A bench mixer for laboratories has its mains inlet on a painted steel rear wall. A small warning sign beside the inlet tells service staff that there is mains voltage behind the wall.

- Triangular warning sign, at least 9 mm high so that it reads at arm's length.
- Datum is the inlet's centre. The inlet's flange reaches 23 mm to the right; the wall is flat and free from there to 110 mm, and down to 22 mm below the datum.
- It stays on for the life of the machine, without screws or holes in the wall.
- Wiped often with detergent or 70% ethanol, at 4 to 40 °C.
- No mechanical load apart from the cloth.
- 1,000 a year.

The sign has to stick to a flat painted wall and survive wiping, so it is a self-adhesive polyester film label, 0.2 mm thick. Film this thin leaves little edge for a cloth to catch.

The outline is an equilateral triangle with 13 mm sides. Its corners are rounded to 1 mm, because sharp points are the first to lift. Rounding takes 1 mm off the tip, so the height is 13 x 0.866 - 1 = 10.3 mm, above the 9 mm asked for. It fits easily in the free wall to the right of the inlet's flange.

A blank triangle would warn nobody, so the film carries the electricity warning of ISO 7010 W012, a black lightning flash and border on yellow, filling the whole 10.3 mm height. This is printed in mirror image on the back of clear film, black first and then yellow. The ink lies between film and adhesive, where cloth and ethanol don't reach it. The border is printed 1 mm past the outline, so that a cut slightly off its place leaves no clear edge.

A steel-rule die cuts the outline in one stroke. The die is cheap enough for 1,000 a year, and its bent rule also suits rounded corners.

The part in CadQuery (millimetres):

```python
"""Hazard label.

The origin is the triangle's centroid on the wall, 34 mm to the right of the inlet's centre and 7 mm below it; +Y is up and +Z points away from the wall.
"""

import math

import cadquery as cq

LABEL_T = 0.2  # clear film, with ISO 7010 W012 printed on its back
HAZARD_CORNER = 1
HAZARD_SIDE = 13

# equilateral triangle with its centroid at the origin
inradius = HAZARD_SIDE / (2 * math.sqrt(3))

label = (
    cq.Workplane("XY")
    .polyline(
        [
            (-HAZARD_SIDE / 2, -inradius),
            (HAZARD_SIDE / 2, -inradius),
            (0, 2 * inradius),
        ]
    )
    .close()
    .extrude(LABEL_T)
    .edges("|Z")
    .fillet(HAZARD_CORNER)
)

result = label
```
